- Body of a suction gripper for 50 kg cartons. It spreads vacuum to the cups and houses the ejector.
- Datum: centre of the top face; x across, y along.
- Below: 18 cups with G1/8 stems 7.5 mm long, at x = 0 and ±46, y = ±26, ±78 and ±130.
- Ejector: 60 wide, 26 high, from y = −70 to 90, with a silencer beyond. Air enters at its top and vacuum at its bottom (14 mm), both at x = y = 0; a 4 mm cable comes in beside the air. A foam ring, 16 mm inside and 32 mm outside, stands 2 mm out round the vacuum port and seals when pressed to 1 mm. Two M4 at y = ±40 hold it from above.
- A 6.5 mm stack of film and insert, 110.6 x 289.4 mm, lies over the cup stems, held by M3 screws from below at x = ±23, y = ±52 and ±104.
- Above: a 120 mm square adapter, with M6 points at (±46, ±46).
- Both ends take covers with gaskets and M5 screws; one cover lets the ejector's exhaust out.
- Vacuum 0.7 bar; light weight matters.
- 200 a year.

Vacuum room, ejector bay and mounting slots all run the full length, so one extruded section of 6063-T6 gives them together. It is sawn to 290 mm, drilled and tapped.

The section is 134 x 52 mm. The floor is 8 mm thick, enough for the cups' 7.5 mm stems. Above it is a room 112 x 9 mm, which leaves 2.5 mm over the insert for air to spread. A 3 mm web separates it from the ejector's bay, 64 x 27 mm. At 0.7 bar the web's stress over the bay is about 0.07 x 64² / 12 x 6 / 3² = 16 MPa.

Two T-slots, 92 mm apart in the top, take the adapter's nuts without drilling. Hollows below them save weight.

A 16 mm hole through the web meets the ejector's vacuum port. The bay leaves 1 mm under the ejector, where the foam ring seals against the web. A 24 mm hole in the 5 mm roof lets air and cable in. The thick side walls hold the M5 end threads, 15 mm deep.

The part in CadQuery (millimetres):

```python
"""Gripper profile."""

import cadquery as cq

METRIC = {3: (0.5, 3.4), 4: (0.7, 4.5), 5: (0.8, 5.5), 6: (1, 6.6),
          8: (1.25, 9), 12: (1.75, 13.5), 16: (2, 17.5)}
PITCH, CLEAR = ({m: row[k] for m, row in METRIC.items()} for k in range(2))
ADAPTER_SCREW = 46
GRIP_W = 134
GRIP_H = 52
GRIP_L = 290
GRIP_FLOOR, GRIP_LOW, GRIP_WEB, GRIP_ROOF, GRIP_ROOM, GRIP_BAY = 8, 9, 3, 5, 112, 64
GRIP_SCREWS = [(x, z) for x in (-60.5, 60.5) for z in (-9, -43)]
CUP_THREAD = 9.73
CUPS = [(46 * a, 52 * (b - 2.5)) for a in (-1, 0, 1) for b in range(6)]
INSERT_SCREWS = [(x, y) for x in (-23, 23) for y in (-104, -52, 52, 104)]
EJECTOR_SCREW = 40
GRIP_PORT = 16
ROOF_PORT = 24
GRIP_THREAD = 15

FILM_Z = GRIP_FLOOR - GRIP_H
BAY_Z = FILM_Z + GRIP_LOW + GRIP_WEB
T_SLOT = (8, 3, 16, 9)  # mouth, lip, width, depth


def bar(x, z, width, height, radius=0):
    """A bar over the whole length, centred on (x, z), with its long edges rounded."""
    body = cq.Workplane("XZ").center(x, z).rect(width, height).extrude(GRIP_L / 2, both=True)
    return body.edges("|Y").fillet(radius) if radius else body


def grip_extrusion():
    """The extrusion, with its top on z = 0: a vacuum room, the ejector's bay, two T-slots and a groove on each side."""
    mouth, lip, wide, deep = T_SLOT
    body = (
        bar(0, -GRIP_H / 2, GRIP_W, GRIP_H, 2)
        .cut(bar(0, FILM_Z + GRIP_LOW / 2, GRIP_ROOM, GRIP_LOW, 0.5))
        .cut(bar(0, (BAY_Z - GRIP_ROOF) / 2, GRIP_BAY, -BAY_Z - GRIP_ROOF, 1))
    )
    for side in (-1, 1):
        x = side * ADAPTER_SCREW
        body = (
            body
            .cut(bar(x, -lip / 2, mouth, lip))
            .cut(bar(x, -(lip + deep) / 2, wide, deep - lip))
            .cut(bar(x, (BAY_Z - deep - 4) / 2, 20, -BAY_Z - deep - 4, 2))
            .cut(bar(side * GRIP_W / 2, -GRIP_H / 2, 10, 10, 1))
        )
    return body


def tap(body, face, origin, points, m, depth):
    """A blind thread, with its core hole three pitches deeper."""
    core = round(m - PITCH[m] + 0.01, 1)
    for d, deep in ((m, depth), (core, depth + 3 * PITCH[m])):
        body = body.faces(face).workplane(origin=origin).pushPoints(points).hole(d, deep)
    return body


def make_gripper_profile():
    top, bottom = (0, 0, 0), (0, 0, -GRIP_H)
    profile = (
        grip_extrusion()
        .faces("<Z").workplane(origin=bottom)
        .pushPoints(CUPS).hole(CUP_THREAD, GRIP_FLOOR)
        # vacuum through the web, air and the tool's cable through the roof
        .faces(">Z").workplane(origin=top)
        .cboreHole(GRIP_PORT, ROOF_PORT, GRIP_ROOF, GRIP_WEB - BAY_Z)
        .faces(">Z").workplane(origin=top)
        .pushPoints([(0, -EJECTOR_SCREW), (0, EJECTOR_SCREW)])
        .cskHole(CLEAR[4], 2 * 1.12 * 4, 90, GRIP_ROOF)
        .faces("<Z").workplane(origin=bottom)
        .pushPoints(INSERT_SCREWS)
        .cskHole(CLEAR[3], 2 * 1.12 * 3, 90, GRIP_FLOOR)
    )
    for face, side in (("<Y", -1), (">Y", 1)):
        profile = tap(profile, face, (0, side * GRIP_L / 2, 0), GRIP_SCREWS, 5, GRIP_THREAD)
    return profile


result = make_gripper_profile()
```
